A cart's charging socket sits in a sheet-metal pocket sunk into its end skirt. I need the surround that carries the pocket and closes the gap round it.

Measured from the pocket's centre: the pocket is 230 x 124 inside, with 2 mm walls, and goes 90 deep. Seen from outside, the socket's centre is 45 to the left and 26 down. The skirt is 4 mm steel with a cut-out of 236 x 130, and has M6 threads at ±135 across and ±81 up. Free skirt around it reaches 200 to either side, 110 up and 100 down.

Someone pulls the plug out every day, say with 200 N, and the plug knocks against the rim. The pocket must come out forwards with its socket. Splashing water. We make 30 carts a year, with one each.

A flat ring is all this takes. Its opening is 230 x 124, the same as the pocket's inside, so the pocket's walls butt against its back for welding and the plug meets no step. The seam is welded from inside and dressed flush, because the skirt's cut-out leaves only 1 mm round the walls, too little for a fillet there.

Outside it measures 300 x 192. That covers the skirt's cut-out by 31 mm or more on every side and puts the four 6.6 mm screw holes 15 mm from the edge. It still clears the limits above and below.

The 200 N pull is 50 N a screw on average. As the socket sits off centre, the nearest screw takes 50 x (1 + 45/135 + 26/81) = 83 N, which is still little, so strength does not set the thickness. I use 3 mm S235, laser-cut. Corners are rounded to 3 mm outside and 2 mm inside, and the cut edges are broken by 0.25 mm, because hands pass here at every charge. It is powder-coated together with the pocket.

The model, in CadQuery:

```python
"""Charge frame."""

import cadquery as cq

CLEAR = {3: 3.4, 4: 4.5, 5: 5.5, 6: 6.6, 8: 9, 10: 11, 12: 13.5, 16: 17.5, 20: 22}
EDGE_BREAK = 0.25  # on the cut edges that a hand meets, where a piece is too large to tumble
PANEL_T = 3
CHARGE_FRAME = (300, 192)
CHARGE_OPENING = (230, 124)
CHARGE_SCREW = (135, 81)


def corners(x, y, about=(0, 0)):
    return [(about[0] + a * x, about[1] + b * y) for a in (-1, 1) for b in (-1, 1)]


def break_edges(plate):
    """Chamfers the edges that lie in a flat plate's two faces."""
    return plate.faces("|Z").edges().chamfer(EDGE_BREAK)


size = CHARGE_FRAME
opening = CHARGE_OPENING
screws = corners(*CHARGE_SCREW)
d = 6
t = PANEL_T
metal = True

window = cq.Workplane("XY").rect(*opening).extrude(t).edges("|Z").fillet(2)
part = cq.Workplane("XY").rect(*size).extrude(t).edges("|Z").fillet(3).cut(window)
if metal:
    part = break_edges(part)
part = (
    part.faces(">Z")
    .workplane(origin=(0, 0, 0))
    .pushPoints(screws)
    .hole(CLEAR[d])
)

result = part
```
